- Hand lever that locks a drone's folding arm by pulling a link tight and staying shut under its pull.
- Datum: axis of the link's 11.88 mm cross pin, lever shut; y along the arm toward its tip, z away from the arm.
- Link: a 5 mm stud that runs from the pin toward −y, in the lever's middle plane.
- Hard steel seat facing +y at y −12.9: 20.6 mm wide, with an 8.8 mm slot for the stud.
- Arm tube: 45 mm across, parallel to y, axis at z −42. The shut lever must rest on it.
- Sensor tip at y 18.5, z −1.85; it sees steel within 1.5 mm.
- A spring clip that grips the tube hangs under the lever on an M4 x 6 screw at y 121; its strip is 0.8 mm thick.
- Pull in the link, lever shut: 2.5 kN, which stretches the whole lock by about 0.1 mm. Opens by 96° or more, by hand.
- Rain, dust and spray.
- 80,000 a year.

Two cams, a handle and a rest in one hard piece call for an investment casting. In 420 it can be hardened to 48 HRC after the pin's bore is reamed and the clip's M4 thread is tapped.

Two cheeks straddle the stud, 7.2 mm apart. Each is a cam of 10.5 mm radius, set 2.5 mm off the pin and turned 15° past centre, so the link's pull keeps it shut. Round the pin, 2.6 mm of steel remains at the thinnest point. Shut, each cheek presses 1,250 N onto 5.9 mm of seat, a contact stress of about 840 MPa, which soft steel would not bear. As the lever passes centre, the cams stretch the lock by another 0.085 mm: the pull peaks at about 4.6 kN and the stress at about 1,140 MPa, which steel of 48 HRC still bears.

The handle reaches 130 mm from the pin and is 3.6 mm thick. Its underside passes 0.7 mm over the sensor. A peg 45 mm out lands on the tube and sets the shut position.

The clip's screw passes 0.8 mm of clip and 3.6 mm of handle, so its end would stand 1.6 mm out of a flat top, where the hand presses. A cast pad round the thread, 9 mm across and 2 mm high with a rounded rim, is tapped right through and keeps the screw's end 0.4 mm below its face.

The model, in FreeCAD:

```python
"""Lock lever. Two eccentric cheeks and a handle, whose peg lies on the tube when the cam is past centre."""

import FreeCAD as App
import Part
from FreeCAD import Vector
from math import cos, radians, sin, tan

TUBE_D = 45
LOCK_Y = -42
LOCK_IN = 3.6
LOCK_OUT = 10.5
CAM_R, CAM_THROW, OVER_CENTRE, HANDLE_L, HANDLE_T, HANDLE_REST = 10.5, 2.5, 15, 130, 3.6, 45
CAM_Y, CAM_Z = -CAM_THROW * cos(radians(OVER_CENTRE)), CAM_THROW * sin(radians(OVER_CENTRE))
HANDLE_UNDER = CAM_Z - HANDLE_T / 2
CATCH_Y = 121
CATCH_W = 14
PAD_D, PAD_H = 9, 2  # round the thread of the clip's screw
PIN_BORE = 12


def trace(corners, z, inset=0):
    """A closed outline through convex corners (x, y, radius) at height z, moved inward by inset."""
    spots, arcs = [Vector(x, y, z) for x, y, r in corners], []
    for k, (p, corner) in enumerate(zip(spots, corners)):
        r = corner[2]
        a = (spots[k - 1] - p).normalize()
        b = (spots[(k + 1) % len(spots)] - p).normalize()
        half = a.getAngle(b) / 2
        middle = (a + b).normalize()
        centre = p + middle * (r / sin(half))
        points = [p + a * (r / tan(half)), centre - middle * r, p + b * (r / tan(half))]
        arcs.append([centre + (q - centre) * ((r - inset) / r) for q in points])
    edges = []
    for arc, following in zip(arcs, arcs[1:] + arcs[:1]):
        edges.append(Part.Arc(*arc).toShape())
        edges.append(Part.LineSegment(arc[2], following[0]).toShape())
    return Part.Wire(edges)


def prism(points, along):
    """A closed polygon, extruded."""
    return Part.Face(Part.makePolygon(points + points[:1])).extrude(along)


# The cam's seam is turned to +y, into the arm
cam = Part.makeCylinder(CAM_R, 40, Vector(-20, CAM_Y, CAM_Z), Vector(1, 0, 0))
cam = cam.rotated(Vector(0, CAM_Y, CAM_Z), Vector(1, 0, 0), -90)
arm_end = HANDLE_T / 2 - 0.5
arm = prism(
    [Vector(-20, y, CAM_Z + z) for y, z in [(0, 9.5), (26, arm_end), (26, -arm_end), (0, -9.5)]],
    Vector(40, 0, 0),
)

parts = []
for s in (-1, 1):
    x0, x1, lean = LOCK_IN, LOCK_OUT, (CAM_R + 1) * tan(radians(2))
    half = [(x0, 0), (x0 + lean, CAM_R + 1), (x1 - lean, CAM_R + 1), (x1, 0)]
    outline = half + [(x1 - lean, -CAM_R - 1), (x0 + lean, -CAM_R - 1)]
    leaf = prism([Vector(s * x, -30, CAM_Z + z) for x, z in outline], Vector(0, 60, 0))
    parts += [leaf.common(cam), leaf.common(arm)]

grip = [(-LOCK_OUT - 0.5, 11, 1), (LOCK_OUT + 0.5, 11, 1), (CATCH_W / 2, HANDLE_L, 5), (-CATCH_W / 2, HANDLE_L, 5)]
for s in (-1, 1):
    far = trace(grip, CAM_Z + s * HANDLE_T / 2, HANDLE_T / 2 * tan(radians(2)))
    parts.append(Part.makeLoft([trace(grip, CAM_Z), far], True, True))

peg_z = LOCK_Y + TUBE_D / 2
parts.append(Part.makeCone(2.5, 2.5 - peg_z * tan(radians(2.5)), -peg_z, Vector(0, HANDLE_REST, peg_z)))

pad_z = CAM_Z + HANDLE_T / 2 + PAD_H
pad = Part.makeCone(PAD_D / 2 + pad_z * tan(radians(2)), PAD_D / 2, pad_z, Vector(0, CATCH_Y, 0))
pad = pad.makeFillet(1, [e for e in pad.Edges if e.CenterOfMass.z > pad_z - 0.01])  # keeps the screw's end off the hand
parts.append(pad)

lever = parts[0].multiFuse(parts[1:]).removeSplitter()

pin_bore = Part.makeCylinder(PIN_BORE / 2, 2 * LOCK_OUT + 3, Vector(-LOCK_OUT - 2, 0, 0), Vector(1, 0, 0))
screw_hole = Part.makeCylinder(4 / 2, HANDLE_T + PAD_H + 2.5, Vector(0, CATCH_Y, HANDLE_UNDER - 1))

result = lever.cut(pin_bore).cut(screw_hole).removeSplitter()
Part.show(result)
```
